In a 200 V servo motor, each side of every stator tooth needs insulation between the steel and the coil wound on it. There are 24 such places a motor, so 720,000 pieces a year.

Datum: the tooth's flank is y = 0, x is the radius from the shaft axis, z = 0 is mid-length of the core.

- The flank runs from x 24.6 to 33, between the tooth tip and the yoke. Corners have a 0.5 mm radius.
- The tip stands out 1.9 mm from the flank. The yoke face runs 5.5 mm out, to the joint with the next tooth's segment.
- The core is 45 mm long. Plastic end insulators line the last 2.3 mm at each end, flush with the steel; overlap them by at least 1.5 mm.
- The coil is wound over the piece under tension and leaves 0.3 mm for it.
- Thermal class 130; later buried in epoxy.

With 0.3 mm to spare, film is the choice: 0.25 mm PET, which suits class 130. At this number it is die cut flat and folded hot over a form into a channel. The fold's outer radius of 0.5 mm matches the slot's corners, so the film lies flat under wire tension.

The base is 8.4 mm wide and fills the flank. The leg at the tip is 2.9 mm high, 1 mm more than the steel that it covers, which lengthens the path from wire to tip. The yoke leg is 5.2 mm and stops 0.3 mm short of the joint, so that neighbouring pieces don't meet when the segments close.

A length of 44.4 mm stays 0.3 mm inside each end of the core and laps each end insulator by 2 mm.

CAD program (build123d, mm):

```python
"""Slot liner. A channel of film; y = 0 is the tooth's flank and z = 0 the middle of the stack."""

from build123d import *

STACK_L = 45
TOOTH_W = 6.6
TIP_X = 24.6
YOKE_X = 33
LINER_T, LINER_L, LINER_TIP_Y, LINER_YOKE_Y = 0.25, STACK_L - 0.6, 6.2, 8.5

width, middle, base = YOKE_X - TIP_X, (TIP_X + YOKE_X) / 2, (Align.CENTER, Align.MIN)
with BuildPart() as part:
    with BuildSketch():
        with Locations((middle, 0)):
            RectangleRounded(width, 10, 2 * LINER_T, align=base)
        with Locations((middle, LINER_T)):
            RectangleRounded(width - 2 * LINER_T, 12, LINER_T, align=base, mode=Mode.SUBTRACT)
        with Locations((TIP_X, LINER_TIP_Y - TOOTH_W / 2), (YOKE_X, LINER_YOKE_Y - TOOTH_W / 2)):
            Rectangle(4, 12, align=base, mode=Mode.SUBTRACT)
    extrude(amount=LINER_L / 2, both=True)

result = part.part
```
